A spring-closed holding brake clamps this disc between two flat steel faces with 141 N to keep a motor shaft still. It must hold 1.2 N m even when friction has dropped by a fifth, and turn freely at up to 6,000 rpm once the faces open by 0.15 mm. It slides on a hub with 18 straight-flanked teeth: pitch diameter 22.5 mm, root 21 mm, tip 23.8 mm, flanks at 25°, teeth 1.96 mm thick at the pitch circle. The hub enters from the front. Together they may rock by 0.6°. One steel face has a 25 mm bore, the other 15 mm. Screw heads pass outside a 39.5 mm circle during assembly. The open space between the faces is 3.65 mm, of which 0.15 mm must stay free. We build 50,000 brakes a year, one disc in each.

Torque at a given clamp force grows with radius, so the disc goes out to 38 mm, 0.75 mm inside the screw heads, and bears only beyond 30 mm. Both faces are relieved by 0.2 mm inside that. The mean radius is then 17.1 mm, and a phenolic lining with a friction of 0.35 holds 2 × 141 × 0.0171 × 0.35 = 1.7 N m, or 1.35 N m at 0.28. Pressure on the ring is 141 N / 427 mm² = 0.33 MPa.

The whole disc is lining material, hot-pressed with 1° of draft on its rim. It is faced to 3.5 mm, because thickness sets the air gap, and its spline is broached. That spline has 0.1 mm of play between the flanks, which gives 0.5° of rocking, and 0.15 mm over tips and roots. A 0.5 mm chamfer at the front leads the hub in.

The part in FreeCAD (millimetres):

```python
"""Friction disc."""

import math
import FreeCAD as App
import Part
from FreeCAD import Vector

DRAFT = 0.5
CORE_DRAFT = 1
DISC_T = 3.5
DISC_D, LINING_BORE, DISC_RELIEF = 38, 30, 0.2  # the disc bears only outside LINING_BORE
SPLINES, SPLINE_PITCH_D, SPLINE_ROOT_D, SPLINE_TIP_D, FLANK_ANGLE = 18, 22.5, 21, 23.8, 25
SPLINE_PLAY, SPLINE_CLEAR, SPLINE_LEAD = 0.1, 0.15, 0.5  # between the flanks; over tips and roots; lead-in of hub and disc


def lean(depth, angle=DRAFT):
    return depth * math.tan(math.radians(angle))


def half_section(points):
    """A profile of (radius, z) points, to revolve about the axis."""
    # on the YZ plane, so that the seam falls in a spline groove
    corners = [Vector(0, r, z) for r, z in points]
    return Part.Face(Part.makePolygon(corners + corners[:1]))


def polar(radius, angle):
    return Vector(radius * math.cos(angle), radius * math.sin(angle), 0)


def spline_section(play=0, clear=0):
    """The hub's straight-flanked spline; with play and clearance, the hole that it slides in."""
    pitch, root, tip = SPLINE_PITCH_D / 2, SPLINE_ROOT_D / 2 + clear, SPLINE_TIP_D / 2 + clear
    half = math.pi * pitch / SPLINES / 2 + play / 2
    # half angles of a tooth where its flanks meet the root and tip circles
    flank = math.radians(FLANK_ANGLE)
    reach = (half + lean(pitch, FLANK_ANGLE)) * math.cos(flank)  # from the axis to the flank's line
    at_root, at_tip = [math.asin(reach / r) - flank for r in (root, tip)]
    step = 2 * math.pi / SPLINES
    edges = []
    for i in range(SPLINES):
        mid = math.pi / 2 + i * step
        a, b = polar(root, mid - at_root), polar(tip, mid - at_tip)
        c, d = polar(tip, mid + at_tip), polar(root, mid + at_root)
        following = polar(root, mid + step - at_root)
        edges += [
            Part.LineSegment(a, b).toShape(),
            Part.Arc(b, polar(tip, mid), c).toShape(),
            Part.LineSegment(c, d).toShape(),
            Part.Arc(d, polar(root, mid + step / 2), following).toShape(),
        ]
    return Part.Face(Part.Wire(edges))


DISC_BORE_R = SPLINE_ROOT_D / 2 + SPLINE_CLEAR


def friction_blank(thickness, bore):
    """The hub enters at z = 0, by a chamfer."""
    lining, front, back = LINING_BORE / 2, DISC_RELIEF, DISC_T - DISC_RELIEF
    profile = half_section([
        (DISC_BORE_R + SPLINE_LEAD, front),
        (lining - DISC_RELIEF, front),
        (lining, 0),
        (DISC_D / 2, 0),
        (DISC_D / 2 - lean(thickness, CORE_DRAFT), thickness),
        (lining + thickness - DISC_T, thickness),
        (lining - DISC_RELIEF, back),
        (bore, back),
        (bore, front + SPLINE_LEAD + DISC_BORE_R - bore),
    ])
    return profile.revolve(Vector(0, 0, 0), Vector(0, 0, 1), 360)


disc = friction_blank(DISC_T, SPLINE_ROOT_D / 2)
disc = disc.cut(spline_section(SPLINE_PLAY, SPLINE_CLEAR).extrude(Vector(0, 0, DISC_T)))

result = disc
Part.show(result)
```
